The top deck of a robot chassis needs support halfway along each side. This strut stands between the lower plate and the deck, 113 mm above it.

Take the datum on the lower plate's top face, at mid-length on the robot's centreline. M3 countersunk screws come up through the plate at x = 53, y = ±12, and down through the deck at x = 99.5, y = ±12. Nobody can hold a loose nut at either end. Two of the user's M3 bolts also pass down through the deck at x = 93, y = ±10, and must not be blocked.

One strut may have to carry the whole 40 N payload. Keep outboard of x = 42, to clear a circuit board, and inboard of x = 125. The place is dry and indoors. We fit one on each side, 300 a year.

Foot and head are 46.5 mm apart sideways, so the natural shape is a Z: a flange on the plate, a leaning web and a flange under the deck. It is laser cut from 1.5 mm 5052-H32, bent twice and powder coated.

As nobody can hold a nut, each flange has two 4.2 mm holes for pressed-in clinch nuts. Two 4 mm holes in the upper flange let the user's bolts through.

With both ends clamped, the 40 N load bends the flanges most at the screws: 40 × 23.25 = 930 N mm. The strip is 38 mm wide, less two holes, so the stress is 930/(29.6 × 1.5²/6) = 84 MPa. Yield is about 193 MPa.

The web has a 70 × 18 mm window. Bending is lowest at mid-height, so the 20 mm of metal left beside it is enough.

CAD program (CadQuery, mm):

```python
"""Side strut."""

import math
import cadquery as cq

DECK_Z, DECK_T = 168, 2
UNDER_DECK = DECK_Z - DECK_T

GRID = 20
GRID_X = 53
GRID_COLUMNS = 3
GRID_EDGE = GRID_X + GRID * (GRID_COLUMNS - 1)
STRUT_TOP_X, STRUT_FOOT_X, STRUT_HOLE_Y = 99.5, 53, 12
PLATE_Z, PLATE_T = 50, 3  # lower plate
PLATE_R = 4
BEAM_Z = PLATE_Z + PLATE_T
SHEET_T = 1.5  # the strut's sheet
STRUT_W, STRUT_WINDOW, CLINCH_D = 38, (70, 18), 4.2
STRUT_LINE = [(46, SHEET_T / 2), (64, SHEET_T / 2), (86, UNDER_DECK - BEAM_Z - SHEET_T / 2), (108, UNDER_DECK - BEAM_Z - SHEET_T / 2)]
STRUT_GRID_HOLES, STRUT_GRID_D = [(GRID_EDGE, s * GRID / 2) for s in (1, -1)], 4  # the payload's bolts pass through the flange

start, low, high, end = (cq.Vector(x, 0, z) for x, z in STRUT_LINE)
slope = high - low
top = high.z + SHEET_T / 2

# Sheet bent along a middle line, to an inside radius of its thickness
half = SHEET_T / 2
miter = half * math.tan(math.atan2(slope.z, slope.x) / 2)
upper = [(start.x, start.z + half), (low.x - miter, low.z + half), (high.x - miter, high.z + half), (end.x, end.z + half)]
lower = [(start.x, start.z - half), (low.x + miter, low.z - half), (high.x + miter, high.z - half), (end.x, end.z - half)]


def corner(point):
    """Selects the bend edge through a point of the section."""
    return cq.selectors.NearestToPointSelector((point[0], 0, point[1]))


strut = (
    cq.Workplane("XZ")
    .polyline(upper + lower[::-1])
    .close()
    .extrude(STRUT_W / 2, both=True)
)
strut = strut.edges("|Y").edges(corner(upper[1]) + corner(lower[2])).fillet(SHEET_T)
strut = strut.edges("|Y").edges(corner(lower[1]) + corner(upper[2])).fillet(2 * SHEET_T)

window = (
    cq.Workplane(cq.Plane((low + high) * 0.5, xDir=slope, normal=slope.cross(cq.Vector(0, 1, 0))))
    .sketch()
    .rect(*STRUT_WINDOW)
    .vertices()
    .fillet(PLATE_R)
    .finalize()
    .extrude(SHEET_T, both=True)
)

result = (
    strut.cut(window)
    .copyWorkplane(cq.Workplane("XY", origin=(0, 0, top)))
    .pushPoints([(x, s * STRUT_HOLE_Y) for x in (STRUT_FOOT_X, STRUT_TOP_X) for s in (1, -1)])
    .hole(CLINCH_D)
    .copyWorkplane(cq.Workplane("XY", origin=(0, 0, top)))
    .pushPoints(STRUT_GRID_HOLES)
    .hole(STRUT_GRID_D)
)
```
